One sheet of the stator core in an eight-pole servo motor. All radii are from the shaft axis.

- Stack: 180 mm long, held by friction in an aluminium housing with a 122 mm bore. It must still be tight at 125 °C.
- Rotor: 71 mm across, turning inside; gap field 0.95 T under the magnets, alternating at up to 400 Hz.
- Winding: 18 coils with two sides each, in 36 places 10° apart. Each side is 36 wires of 1.0 mm in a 0.25 mm liner.
- A wedge 2.3 mm wide and 1.2 mm thick closes each place, its inner face at radius 37.2.
- The sheets are welded into a stack, and the seams must not touch the housing.
- Quantity: 1,080,000 a year.

More than a million a year pays for a progressive die. At 400 Hz the core needs thin, insulated sheet, so I use 0.5 mm M400-50A.

The bore is 72 mm, which leaves the rotor 0.5 mm. There a slot pitch is 6.28 mm. With parallel teeth 3.6 mm wide, the field in them is 0.95 × 6.28 / 3.6, about 1.66 T, high but usable. The slots widen outward to a round bottom at radius 54, and a 1.8 mm mouth keeps the wedge in. Behind them stays 7.1 mm of yoke.

The outside is 122.22 mm, with a tolerance of +0.04/0. Aluminium outgrows steel by 0.146 mm between 20 and 125 °C at this diameter, and a housing bored to the usual H7 may be 0.04 mm larger. An outside of 122.18 mm would then fall 0.006 mm short, and the hot stack would come loose; with 122.22 mm at least 0.03 mm of grip remains. The tightest pair has 0.26 mm of grip when cold. A housing warmed to 160 °C opens by 0.40 mm, so it still slips over the stack.

Four notches of 1.5 mm radius take the weld seams below the surface. They stand behind teeth, where the yoke is deepest, so they cost little section.

The part in build123d (millimetres):

```python
"""Stator lamination."""

from math import cos, radians, sin, tan
from build123d import *

BORE = 122
SHEET_T = 0.5
STATOR_GRIP, STATOR_BORE = 0.22, 72  # a shrink fit that stays tight in the hot aluminium housing, bored H7; outside +0.04/0
STATOR_D = BORE + STATOR_GRIP
SLOTS, TOOTH_W, SLOT_MOUTH, SLOT_LIP, SLOT_NECK, SLOT_BOTTOM = 36, 3.6, 1.8, 36.8, 37.6, 54
NOTCHES, NOTCH_D = 4, 3
SLOT_ANGLE = 360 / SLOTS
SLOT_CENTRE = (SLOT_BOTTOM + TOOTH_W / 2) / (1 + sin(radians(SLOT_ANGLE / 2)))
SLOT_R = SLOT_BOTTOM - SLOT_CENTRE


def polar(radius, angle):
    return radius * cos(radians(angle)), radius * sin(radians(angle))


def lean(height, angle):
    """How far a line at that angle runs aside over that height."""
    return height * tan(radians(angle))


def slot_side(radius, inset=0):
    """Half the slot's width at that radius: the teeth are parallel."""
    return lean(radius, SLOT_ANGLE / 2) - (TOOTH_W / 2 + inset) / cos(radians(SLOT_ANGLE / 2))


def both_sides(points):
    return [(x, -y) for x, y in points] + points[::-1]


def slot_section(mouth, inset):
    """The slot from that radius out to its round bottom."""
    across, aside = polar(SLOT_R - inset, 90 + SLOT_ANGLE / 2)
    sides = both_sides([(SLOT_CENTRE + across, aside), (mouth, slot_side(mouth, inset))])
    with BuildSketch() as section:
        with BuildLine():
            Polyline(sides)
            ThreePointArc(sides[0], (SLOT_BOTTOM - inset, 0), sides[-1])
        make_face()
    return section.sketch


def slot_outline(grow=0):
    with BuildSketch() as slot:
        add(slot_section(SLOT_NECK, -grow))
        Polygon(*both_sides([(STATOR_BORE / 2 - 2, SLOT_MOUTH / 2), (SLOT_LIP, SLOT_MOUTH / 2), (SLOT_NECK, slot_side(SLOT_NECK, -grow))]), align=None)
    return slot.sketch


with BuildPart() as lamination:
    with BuildSketch():
        Circle(STATOR_D / 2)
        Circle(STATOR_BORE / 2, mode=Mode.SUBTRACT)
        with PolarLocations(0, SLOTS):
            add(slot_outline(), mode=Mode.SUBTRACT)
        with PolarLocations(BORE / 2, NOTCHES, 45):  # the stack's four weld seams lie in these notches, and the resin that is later poured round the winding runs along them
            Circle(NOTCH_D / 2, mode=Mode.SUBTRACT)
    extrude(amount=SHEET_T)

result = lamination.part
```
